When a robot joint loses power, this part drops between the arms of a hardened steel star on the motor shaft and stops it. It slides in a 5 mm bore in a solenoid, which is 16 mm deep from its front face to the seat where a spring pushes on the part's tail. The solenoid's plunger ends in an M2.5 thread 4 mm long and draws the part back by 3 mm, flush with the front face. The star is 2 mm thick and starts 1 mm in front of that face. A slipping clutch limits the side load to 1.0 N·m at a radius of 26.5 mm. Yearly need: 8,400.

Side load is 1.0 / 0.0265 = 38 N, so strength isn't the issue; sliding freely and wearing in the right place are. The pin is turned from free-cutting steel 11SMnPb30 and left softer than the star. The cheap piece then wears first.

Its diameter is 4.94 mm, which leaves 0.06 mm of play in the bore. At 16 mm long, it fills the bore when drawn back, and 13 mm still guide it when it is out. The 3 mm stroke takes its tip across the 1 mm gap and through the star's full 2 mm.

A 0.4 mm chamfer on the tip helps it into the gap between two arms and still leaves 1.6 mm of full diameter in the star: 38 / (4.94 × 1.6) = 5 MPa. The tail has a blind M2.5 thread 5 mm deep for the plunger's 4 mm.

The part in OpenSCAD (millimetres):

```openscad
// Brake pin.

$fn = 96;

pin = 5;
pin_length = 16;
tail = 2.5;
tail_depth = 5;
clearance = 0.03;  // off the pin's radius
chamfer = 0.4;
eps = 0.01;

module brake_pin_profile() {
    r = pin / 2 - clearance;
    polygon([
        [0, 0],
        [r - chamfer, 0],
        [r, chamfer],
        [r, pin_length],
        [0, pin_length]
    ]);
}

difference() {
    rotate_extrude() brake_pin_profile();
    translate([0, 0, pin_length - tail_depth])
        cylinder(d = tail, h = tail_depth + eps);
}
```
